At the tip of each front arm of a drone, this part clamps the motor pod to the arm's tube from above and shelters a radio aerial. Datum: where the motor's axis meets the tube's, x outward, z up, mm. The Ø24 tube ends at x 4. The pod's rim lies 0.15 below the datum, with a foam gasket on it. Four M3 screws at (-21, ±15.5) and (-3, ±15.5) run in steel sleeves, Ø4 with Ø6.5 flanges, whose undersides stop 5 above the datum. A Ø3 pin, 30 long, crosses the tube level at x -12. The aerial, 70 x 10 x 1.6, stands upright and needs to be clear of the tube and motor; its lead comes from below. A lamp stands against the front, from x 34, up to z 18. In a hard landing the motor hangs on the clamp with 11 N. It rains. 20,000 a year.

Radio waves must pass and a clamp must stay tight, so I mould clamp and mast as one piece in PA6-GF30; glass fibre doesn't screen the aerial as metal would.

Plastic creeps under a screw's full preload, and that is what the sleeves are for. Their flanges land on seats 5.2 above the datum, though they stop at 5. The screws therefore squeeze the cap 0.2 onto the tube, and after that the steel carries the load. Four round ears, 10 across, hold those seats. The level pin lies in a half groove on each side and stops the cap from turning or sliding.

The mast starts just beyond the tube's end and rises to 88, so the aerial hangs from its top down to z 16. It tapers from 25 x 31 to 14 x 18, with walls of 1.6. The taper lets it leave the mould, and the hollow lets the lead in from below.

The model, in CadQuery:

```python
"""Antenna cap."""

from math import radians, tan
import cadquery as cq

SIDES = (1, -1)
WALL = 2
DRAFT = 1
TUBE_D = 24
TUBE_PEG_X = -12
POD = [(34, 16, 11), (-31, 16, 5)]
POD_DROP = 28
CLAMP_GAP = 0.15
EAR_D = 10
EAR_H = 10
POD_SCREWS = [(x, s * 15.5) for x in (-21, -3) for s in SIDES]
BAND_D = 32
BAND_L = 4
CAP_FLANGE = (16.5, 3)
LIMITER_D = 4
LIMITER_L = 28
LIMITER_FLANGE = 6.5
CLAMP_NIP = 0.2  # the screws squeeze cap and pod this far onto the tube before the sleeves land on the motor base
POST_FOOT, POST_TIP, POST_H = (9, 34, 15.5, 10), (13, 27, 9, 4), 88  # from x, to x, half width, corner
BASE_BOSS = 5
CLAMP_SEAT = BASE_BOSS - POD_DROP + LIMITER_L + CLAMP_NIP
KEY_D = 3


def lean(height, draft=DRAFT):
    return abs(height) * tan(radians(draft))


def outline(x0, x1, y, r0, r1, z=0, inset=0):
    """A wire around x0 to x1 and -y to y, with corners r0 at x0 and r1 at x1, drawn in by inset."""
    x0, x1, y, r0, r1 = x0 + inset, x1 - inset, y - inset, r0 - inset, r1 - inset
    return (
        cq.Workplane("XY", origin=(0, 0, z))
        .moveTo(x1, r1 - y)
        .lineTo(x1, y - r1)
        .tangentArcPoint((x1 - r1, y), relative=False)
        .lineTo(x0 + r0, y)
        .tangentArcPoint((x0, y - r0), relative=False)
        .lineTo(x0, r0 - y)
        .tangentArcPoint((x0 + r0, -y), relative=False)
        .lineTo(x1 - r1, -y)
        .tangentArcPoint((x1, r1 - y), relative=False)
        .close()
        .val()
    )


def post_section(z, inset=0):
    x0, x1, y, r = (a + (b - a) * z / POST_H for a, b in zip(POST_FOOT, POST_TIP))
    return outline(x0, x1, y, 4, r, z, inset)


def loft(*sections):
    return cq.Workplane(obj=cq.Solid.makeLoft(list(sections), True))


height = POST_H

back, wall = POD[1][0], 1.6

post = loft(post_section(CLAMP_GAP), post_section(height)).edges(">Z").chamfer(0.8)
sleeve = cq.Workplane("YZ", origin=(back, 0, 0)).circle((TUBE_D + 5) / 2).extrude(POST_FOOT[0] + 4 - back)
band = (
    cq.Workplane("XZ")
    .polyline([
        (back, 0),
        (back, -BAND_D / 2),
        (back + BAND_L - 1, -BAND_D / 2),
        (back + BAND_L, -TUBE_D / 2),
        (back + BAND_L, 0),
    ])
    .close()
    .revolve(360, (0, 0, 0), (1, 0, 0))
)
flange_size = (back + 2, POST_FOOT[0] + 4, CAP_FLANGE[0], 1, 1)
flange = loft(outline(*flange_size), outline(*flange_size, CAP_FLANGE[1], lean(CAP_FLANGE[1])))

# everything above the clamp gap and in front of the drafted back face
room = (
    cq.Workplane("XZ")
    .polyline([
        (back + 0.2 + lean(CLAMP_GAP), CLAMP_GAP),
        (50, CLAMP_GAP),
        (50, 100),
        (back + 0.2 + lean(100), 100),
    ])
    .close()
    .extrude(50, both=True)
)
cap = post.union(sleeve).union(band).union(flange).intersect(room)

# screw ears
ears = (
    cq.Workplane("XY", origin=(0, 0, CLAMP_GAP))
    .pushPoints(POD_SCREWS)
    .circle(EAR_D / 2 + lean(EAR_H))
    .extrude(EAR_H, taper=DRAFT)
)
flange_bores = (
    cq.Workplane("XY", origin=(0, 0, CLAMP_SEAT))
    .pushPoints(POD_SCREWS)
    .circle((LIMITER_FLANGE + 0.3) / 2)
    .extrude(TUBE_D - CLAMP_SEAT, taper=-DRAFT)
)
limiter_bores = cq.Workplane("XY").pushPoints(POD_SCREWS).circle((LIMITER_D + 0.2) / 2).extrude(CLAMP_SEAT)
cap = cap.union(ears).cut(flange_bores).cut(limiter_bores)

# cross pin seat
cap = cap.cut(cq.Workplane("XZ", origin=(TUBE_PEG_X, 0, 0)).circle(KEY_D / 2).extrude(TUBE_D, both=True))

# hollow post and tube bore
cap = cap.cut(loft(post_section(0, wall), post_section(height - WALL, wall)))
cap = cap.cut(
    cq.Workplane("YZ", origin=(back - 1, 0, 0)).circle(TUBE_D / 2).extrude(POST_FOOT[0] + 6 - back)
)

result = cap
```
